Between a robot arm's last joint and its tool flange sits a rotating link that carries 12 kg and up to 70 N m of twist. Measure from the face on which the tool flange is bolted. The reducer's output ends at 54 mm, with a 50 mm round spigot, eight M4 threads on a 38 mm circle and a 3 mm pin on that circle. The fixed wrist housing, 90 mm across, begins at 58 mm. The tool flange is 85 mm across, has a 62 mm spigot 2 mm high, and is held by four M4 screws on a 74 mm circle. A tool lead comes through the joint's middle, passes the sleeve's web in a rubber grommet for a 16 mm hole, and ends in an M8 x 1 socket on the side, 12 mm from the flange and 237° round from the pin. 150 a year are needed.

All the main fits are round and share one axis, so the sleeve is turned from 6061-T6 bar, then drilled and painted outside. It is 57 mm long, which leaves a 1 mm gap to the fixed housing. Outside it widens from 85 to 90 mm, so it runs on smoothly from one neighbour to the other.

At the joint end a 50 mm recess, 3 mm deep, centres it on the output. Behind this an 8 mm web takes the eight M4 screws. At about 4 kN each they hold 8 x 4,000 x 0.15 x 0.019 = 91 N m by friction, more than the 70 needed.

From the flange the 62 mm bore is open to the web. It gives room to set those screws, centres the flange and houses the lead. The remaining 11.5 mm wall takes four M4 threads, 10 mm deep, and the M8 x 1 socket thread.

The model, in CadQuery:

```python
"""Tool sleeve. Turns with the arm's last joint; z = 0 is its face on the tool flange."""

from math import cos, radians, sin
import cadquery as cq

PITCH = {3: 0.5, 4: 0.7, 5: 0.8, 6: 1.0, 8: 1.25, 10: 1.5}
CLEAR = {3: 3.4, 4: 4.5, 5: 5.5, 6: 6.6, 8: 9.0, 10: 11.0}
LEAD_IN = 0.5
SEAM = 1
PILOT = 3
BOLTS = 8
BORE_D = 15
OUTPUT_D = 50
OUT_PCD, OUT_M, WEB, DOWEL = 38, 4, 8, 3
WRIST_L = 145
WRIST_RADIUS, WRIST_FACE = 45, 77
FLANGE_D, FLANGE_T, FLANGE_PCD, SLEEVE_BORE = 85, 10, 74, 62
SLEEVE_L = WRIST_L - WRIST_FACE - SEAM - FLANGE_T
SOCKET_Z = 12
SOCKET_TURN = 237


def radial(distance, angle, z=0.0):
    """An upright plane that looks outward, that far from the z axis; its y is up."""
    x, y = cos(radians(angle)), sin(radians(angle))
    return cq.Plane(origin=(distance * x, distance * y, z), xDir=(-y, x, 0), normal=(x, y, 0))


floor = SLEEVE_L - PILOT - WEB
profile = [
    (SLEEVE_BORE / 2, LEAD_IN),
    (SLEEVE_BORE / 2 + LEAD_IN, 0),
    (FLANGE_D / 2, 0),
    (WRIST_RADIUS, SLEEVE_L - 10),
    (WRIST_RADIUS, SLEEVE_L - LEAD_IN),
    (WRIST_RADIUS - LEAD_IN, SLEEVE_L),
    (OUTPUT_D / 2 + LEAD_IN, SLEEVE_L),
    (OUTPUT_D / 2, SLEEVE_L - LEAD_IN),
    (OUTPUT_D / 2, SLEEVE_L - PILOT),
    (BORE_D / 2 + 0.5, SLEEVE_L - PILOT),
    (BORE_D / 2 + 0.5, floor),
    (SLEEVE_BORE / 2, floor),
]
body = cq.Workplane("XZ").polyline(profile).close().revolve(360, (0, 0, 0), (0, 1, 0))

# Output bolts and dowel
seat = cq.Workplane("XY", origin=(0, 0, SLEEVE_L - PILOT))
body = body.copyWorkplane(seat).polarArray(OUT_PCD / 2, 180 / BOLTS, 360, BOLTS).hole(CLEAR[OUT_M], WEB)
body = body.copyWorkplane(seat).pushPoints([(OUT_PCD / 2, 0)]).hole(DOWEL, WEB)

# Tapped holes for the tool flange
body = (
    body.faces("<Z")
    .workplane(origin=(0, 0, 0))
    .polarArray(FLANGE_PCD / 2, 0, 360, 4)
    .cboreHole(4 - PITCH[4], 4, 10, 10 + 3 * PITCH[4])
)

# Socket
socket = cq.Workplane(radial(FLANGE_D / 2 + 2, SOCKET_TURN, SOCKET_Z)).circle(8 / 2).extrude(-15)
result = body.cut(socket)
```
